Please design the outer half of a mecanum wheel, right-hand. Datum: axle and wheel midplane, z outward.

Eight steel pins, 2 x 28 mm, cross the midplane 23.2 mm from the axle at 45 degrees, their outer ends leaning counterclockwise seen from outside. This half must hold them firmly while the wheel is built. Each carries a roller 12.6 mm thick, with a core 24 long and 8.4 across its ends. The rollers run on a 29.5 mm radius, and nothing else may touch the floor.

The inner half brings a spigot, radius 10.7 to 12.5 and 4 long, with two 1.35 mm notches square to the line of its two screws. Those are 2 x 8 tapping screws at radius 8.3, through a 1.8 mm web. The wheel screw, 2 x 20 with a 3.8 head, enters from outside and bites in a shaft end at z -12.7, whose pilot is 6.5 deep.

A hand can load the wheel with 25 N. 10,000 a year.

Eight slanted holes would each need a moving core, so the pin seats are notches open toward the midplane. At 1.91 mm wide they grip a 2 mm pin, and a funnel 0.7 mm wider each side guides it in. At 10,000 a year a mould pays, and ABS takes both the press fit and tapping screws.

The flange folds into eight lobes, each with an end wall 0.2 mm from its roller core. The lobes' outline starts inside 29 mm and leans in by 5 degrees, which keeps them off the floor and lets them leave the mould.

The middle is a web 1.8 to 2.3 mm thick, dished from outside. Two bosses, 4.6 mm across with 1.6 mm pilots, take the hub screws, and two 1.2 mm keys fit the spigot's notches. The wheel screw's seat is at z 1.5. Its tip then reaches z -18.5, which puts 5.8 mm of screw in the shaft without bottoming in the pilot. Six pips and eight shallow panels mark the outside.

The part in FreeCAD (millimetres):

```python
"""Outer hub right-hand."""

import math

import FreeCAD as App
import Part
from FreeCAD import Vector

DRAFT = 1
ROOT_R = 0.5  # inside corners of mouldings
WHEEL_R = 29.5
ROLLERS = 8
ROLLER_ANGLE = 45
ROLLER_D = 12.6
ROLLER_CIRCLE = WHEEL_R - ROLLER_D / 2
CORE_L = 24
ROLLER_PIN_D = 2
ROLLER_PIN_L = 28
PIN_SEAT = ROLLER_PIN_L / 2 + 0.3  # from a roller's middle; the two seats take a pin that is 0.5 over its length
PIN_TIGHT = -0.09
PIN_FUNNEL = 0.7  # each side of a seat's mouth
ROLLER_PLAY = 0.2
HUB_HALF = 14.5
HUB_WALL = 1.8
RIM_DRAFT = 5
RECESS_R = 12.5
DRUM_R = 14.4
RECESS_FLOOR = 9.5
DISH_R = 19
DOME_DROP = 3.2
LOBE_Z = 5
LOBE_OUTLINE = [(24.2, -3), (24.2, 11), (29, 17), (29, 28)]  # radius, angle from a roller's middle
LOBE_BACK = 3.25
PANEL_R, PANEL_TURN, PANEL_SIZE, PANEL_DEPTH = 20.8, 14, (3, 4), 0.1  # the sunk panel between two folds
PIP_CIRCLE = 6.3
WELL_D = 5.2
WELL_FLOOR = 1.5
HUB_SCREW_R = 8.3
SCREW_BOSS_D, SCREW_BOSS_CHAMFER = 4.6, 0.4  # the chamfer clears the rounded root of the spigot
HUB_KEY_W = 1.2
HUB_KEY_R = 10
TAPPER_PILOT = 1.6
TAPPER_CLEAR = 2.3


def polar(radius, angle):
    return radius * math.cos(math.radians(angle)), radius * math.sin(math.radians(angle))


def lean(height, angle=DRAFT):
    return height * math.tan(math.radians(angle))


def around(shape, count):
    """Copies of a shape, evenly spaced about z."""
    return [shape.rotated(Vector(0, 0, 0), Vector(0, 0, 1), k * 360 / count) for k in range(count)]


def polygon(points):
    """A flat face from its corners."""
    return Part.Face(Part.makePolygon(points + points[:1]))


def rounded_wire(corners):
    """A closed wire from (point, radius) corners; radius 0 leaves a corner sharp."""
    bends = []
    for i, (corner, radius) in enumerate(corners):
        back = (corners[i - 1][0] - corner).normalize()
        ahead = (corners[(i + 1) % len(corners)][0] - corner).normalize()
        half = back.getAngle(ahead) / 2
        if radius:
            reach = radius / math.tan(half)
            middle = corner + (back + ahead).normalize() * (radius / math.sin(half) - radius)
            bends.append((corner + back * reach, middle, corner + ahead * reach))
        else:
            bends.append((corner, None, corner))
    edges = []
    for i, (start, middle, end) in enumerate(bends):
        if middle is not None:
            edges.append(Part.Arc(start, middle, end).toShape())
        edges.append(Part.LineSegment(end, bends[(i + 1) % len(bends)][0]).toShape())
    return Part.Wire(edges)


def turned(*points):
    """A solid of revolution about z from its (radius, z) outline; a third number rounds that corner."""
    outline = rounded_wire([(Vector(p[0], 0, p[1]), p[2] if len(p) == 3 else 0) for p in points])
    return Part.Face(outline).revolve(Vector(0, 0, 0), Vector(0, 0, 1), 360)


def on_roller(along, across, hand):
    """(y, z) of a point given along a roller's axis and across it; z is the wheel's axle."""
    y, z = polar(along, 90 - ROLLER_ANGLE)
    dy, dz = polar(across, -ROLLER_ANGLE)
    return hand * (y + dy), z + dz


def roller_prism(corners, start, length):
    """A prism that runs radially outward past the first roller."""
    return polygon([Vector(start, y, z) for y, z in corners]).extrude(Vector(length, 0, 0))


def domed_ring():
    """The flange's round blank: domed outside, and rounded toward the lobes' tips inside."""
    start, reach, under = DISH_R - 0.5, WHEEL_R + 1, HUB_HALF - HUB_WALL
    tip = Vector(DISH_R + 0.8, 0, LOBE_Z + 3)
    crown = Vector(DISH_R + 3.5, 0, HUB_HALF)
    edge_top, edge_low = Vector(reach, 0, HUB_HALF - DOME_DROP), Vector(reach, 0, LOBE_Z + 4)
    # the dome's arc leaves the flat top tangentially
    run = reach - crown.x
    dome_r = (run ** 2 + DOME_DROP ** 2) / (2 * DOME_DROP)
    half = math.atan(DOME_DROP / run)
    dome_middle = crown + Vector(dome_r * math.sin(half), 0, dome_r * (math.cos(half) - 1))
    top = Part.makePolygon([tip, Vector(start, 0, under), Vector(start, 0, HUB_HALF), crown])
    outline = Part.Wire(top.Edges + [
        Part.Arc(crown, dome_middle, edge_top).toShape(),
        Part.LineSegment(edge_top, edge_low).toShape(),
        Part.Arc(edge_low, Vector(DISH_R + 5.5, 0, LOBE_Z + 0.3), tip).toShape(),
    ])
    return Part.Face(outline).revolve(Vector(0, 0, 0), Vector(0, 0, 1), 360)


def hub_outline(hand):
    """The drafted eight-pointed star that bounds a hub half."""
    stars = []
    for z in (LOBE_Z, HUB_HALF + 1):
        corners = [polar(r - lean(z - LOBE_Z, RIM_DRAFT), hand * (a + k * 360 / ROLLERS)) for k in range(ROLLERS) for r, a in LOBE_OUTLINE]
        stars.append(rounded_wire([(Vector(x, y, z), 2.8) for x, y in corners]))
    return Part.makeLoft(stars, True, True)


def lobe_dent(hand, back, side):
    """The fold behind a lobe: between the back of one roller's end wall and the back of the next one's side wall."""
    far = 30
    dent = roller_prism([on_roller(*p, hand) for p in ((back, -far), (back, far), (far, far), (far, -far))], 0, 40)
    beside = roller_prism([on_roller(*p, hand) for p in ((-far, side), (far, side), (far, -far), (-far, -far))], 0, 40)
    dent = dent.common(beside.rotated(Vector(0, 0, 0), Vector(0, 0, 1), hand * 360 / ROLLERS))
    fold = Part.Vertex(Vector(*polar(WHEEL_R - 4, hand * 32), LOBE_Z))
    dent = dent.makeFillet(2, [min(dent.Edges, key=lambda e: e.distToShape(fold)[0])])
    return dent.common(turned((DISH_R - 1.2, HUB_HALF + 1), (DISH_R + 4.5, LOBE_Z + 2), (WHEEL_R + 2, LOBE_Z), (WHEEL_R + 2, HUB_HALF + 1)))


def pin_seat(hand, fit):
    """A notch for one end of a roller pin, open toward the wheel's middle: a floor, two cheeks and a funnel."""
    half, floor = (ROLLER_PIN_D + fit) / 2, (ROLLER_PIN_D + max(fit, 0)) / 2
    start, low = CORE_L / 2 - 1, LOBE_Z - 1
    mouth, toe = on_roller(start, -floor, hand), on_roller(PIN_SEAT, floor, hand)
    cheek = [(half, -floor), (half, 0.35), (half + PIN_FUNNEL, 1.9), (half + PIN_FUNNEL + lean(8, 2), 10)]
    seat = roller_prism([mouth, (mouth[0] - hand * lean(mouth[1] - low), low), (toe[0] + hand * lean(toe[1] - low, 8), low), toe, on_roller(PIN_SEAT, -floor, hand)],
                        ROLLER_CIRCLE - 3, 6)
    cheeks = polygon([Vector(ROLLER_CIRCLE + x, *on_roller(0, across, hand)) for x, across in cheek + [(-x, across) for x, across in cheek[::-1]]])
    return seat.common(cheeks.extrude(Vector(0, *on_roller(ROLLER_PIN_L, 0, hand))))


def hub_rim(hand, pin_fit):
    """The flange outside the dish: eight folded lobes, each with the seat of one roller pin."""
    wall, side, far = CORE_L / 2 + ROLLER_PLAY, -ROLLER_D / 2 - 0.6, 30
    pocket = roller_prism([on_roller(*p, hand) for p in ((wall, side), (-far, side), (-far, 8), (wall, 8))], 8, far)
    pocket = pocket.makeFillet(2.2, [max(pocket.Edges, key=lambda e: e.CenterOfMass.z)])
    rim = domed_ring().common(hub_outline(hand))
    cutters = [pocket, pin_seat(hand, pin_fit), lobe_dent(hand, wall + LOBE_BACK, side - HUB_WALL)]
    return rim.cut([copy for cutter in cutters for copy in around(cutter, ROLLERS)])


def hub_keys(*flank):
    """Two prisms, square to the line of the hub screws, from the (half width, z) points of one flank."""
    outline = list(flank) + [(-x, z) for x, z in flank[::-1]]
    key = polygon([Vector(x, -HUB_KEY_R, z) for x, z in outline]).extrude(Vector(0, -(RECESS_R + 0.5 - HUB_KEY_R), 0))
    return Part.makeCompound([key, key.mirror(Vector(0, 0, 0), Vector(0, 1, 0))])


hand = 1

under, boss = RECESS_FLOOR - HUB_WALL, SCREW_BOSS_D / 2
steps = [(r + dr, z + dz) for r, z in [(14 + 1.3 * k, HUB_HALF - 0.5 * (4 - k)) for k in range(4)] for dr, dz in ((0, 0), (0.4, 0.5))]
hub = turned((TAPPER_CLEAR / 2, 0), (4.1, 0), (4.1 + lean(under), under, ROOT_R), (RECESS_R - lean(under), under, ROOT_R), (RECESS_R + 0.1, 0.4), (RECESS_R + 0.5, 0), (DRUM_R, 0),
             (DRUM_R + lean(10.5), 10.5, 3 * ROOT_R), (DISH_R - 1, HUB_HALF - HUB_WALL), (DISH_R, HUB_HALF - HUB_WALL), (DISH_R, HUB_HALF), *steps[::-1],
             (RECESS_R + 0.3, steps[0][1]), (RECESS_R - 0.2, RECESS_FLOOR, ROOT_R), (9.5, RECESS_FLOOR), (8.5, RECESS_FLOOR + 0.5),
             (WELL_D / 2 + lean(8.5), RECESS_FLOOR + 0.5), (WELL_D / 2, WELL_FLOOR), (TAPPER_CLEAR / 2, WELL_FLOOR))
hub = hub.fuse(hub_rim(hand, PIN_TIGHT)).removeSplitter()

pip = Part.makeCone(1.2, 0.7, 0.7, Vector(PIP_CIRCLE, 0, RECESS_FLOOR + 0.5))
hub = hub.fuse(around(pip, 6)).removeSplitter()

length, width = PANEL_SIZE
panel = Part.Face(rounded_wire([(Vector(PANEL_R + x * length / 2, y * width / 2, HUB_HALF), 0.5) for x, y in ((-1, -1), (1, -1), (1, 1), (-1, 1))]))
panel = panel.extrude(Vector(0, 0, -PANEL_DEPTH)).rotated(Vector(0, 0, 0), Vector(0, 0, 1), hand * PANEL_TURN)
hub = hub.cut(around(panel, ROLLERS))

# screw bosses
screw_boss = turned((0, 0), (boss - SCREW_BOSS_CHAMFER, 0), (boss, SCREW_BOSS_CHAMFER), (boss + lean(under), under), (0, under))
hub = hub.fuse(around(screw_boss.translated(Vector(HUB_SCREW_R, 0, 0)), 2)).removeSplitter()
pilot = Part.makeCone(TAPPER_PILOT / 2 + lean(under, 0.6), TAPPER_PILOT / 2, under, Vector(HUB_SCREW_R, 0, 0))
hub = hub.cut(around(pilot, 2))

keys = hub_keys((HUB_KEY_W / 2, 0.5), (HUB_KEY_W / 2 + lean(under, 0.6), under + 0.5))
keys = keys.cut(Part.makeCone(HUB_KEY_R + 0.5 + lean(under), HUB_KEY_R + 0.5, under + 0.5))
hub = hub.fuse(keys).removeSplitter()

result = hub
Part.show(result)
```
